A microscope's focus slide runs in a 60° dovetail, and this strip fills the gap along one flank so that the play can be set. The gap is 3.3 mm wide, measured across the slide, 7 mm deep and 100 mm long, with parallel sloping sides. Two M4 set screws with flat tips come in square to the slide's length, 4 mm from the dovetail's mouth and at 31 and 93 mm from the lower end. The anodised aluminium slide travels 50 mm by hand; the overhanging head pulls one end of it out of the dovetail with about 80 N. Nothing else keeps the strip from creeping out lengthwise. Yearly quantity: 2,000.

The strip must slide well on anodised aluminium and follow its flank, so it is brass. It is cut to 100 mm from a sloping bar section, and only the two screw seats are milled. Tumbling takes the burrs off.

It is 3 mm wide across the slide, which leaves 0.3 mm for the screws to take up. It stops 0.3 mm short of the dovetail's mouth.

On 60° flanks an 80 N pull gives about 80 N square to each flank, and 80 × cos 30° = 69 N along a screw. A flat tip on a sloping face would bear on one edge and push the strip sideways. Each seat is therefore a flat-bottomed pocket, 4.2 mm across and 1.2 mm deep at its centre. The tips stand in these pockets, and that also stops the strip creeping lengthwise.

The model, in CadQuery:

```python
"""Gib. The dovetail's mouth is at x = -45, the slide's middle at y = 0 and the lower end at z = 0."""

from math import radians, tan
import cadquery as cq

BODY_FRONT = -45
BODY_H = 100
SLIDE_BACK = -38
SLIDE_W = 44
GIB_T = 3
GIB_X = -41
GIB_SCREWS = (31, 93)


def dovetail(x):
    """Half the width of the 60 degree slide at x."""
    return SLIDE_W / 2 - (SLIDE_BACK - x) * tan(radians(30))


def gib_section():
    edges = (BODY_FRONT + 0.3, SLIDE_BACK)
    return [(x, -dovetail(x) - GIB_T) for x in edges] + [(x, -dovetail(x)) for x in edges[::-1]]


gib = cq.Workplane("XY").polyline(gib_section()).close().extrude(BODY_H)

# seats for the screws' tips
seats = (
    cq.Workplane("XZ", origin=(GIB_X, -dovetail(GIB_X) - GIB_T + 1.2, 0))
    .pushPoints([(0, z) for z in GIB_SCREWS])
    .circle(4.2 / 2)
    .extrude(5)
)

result = gib.cut(seats)
```
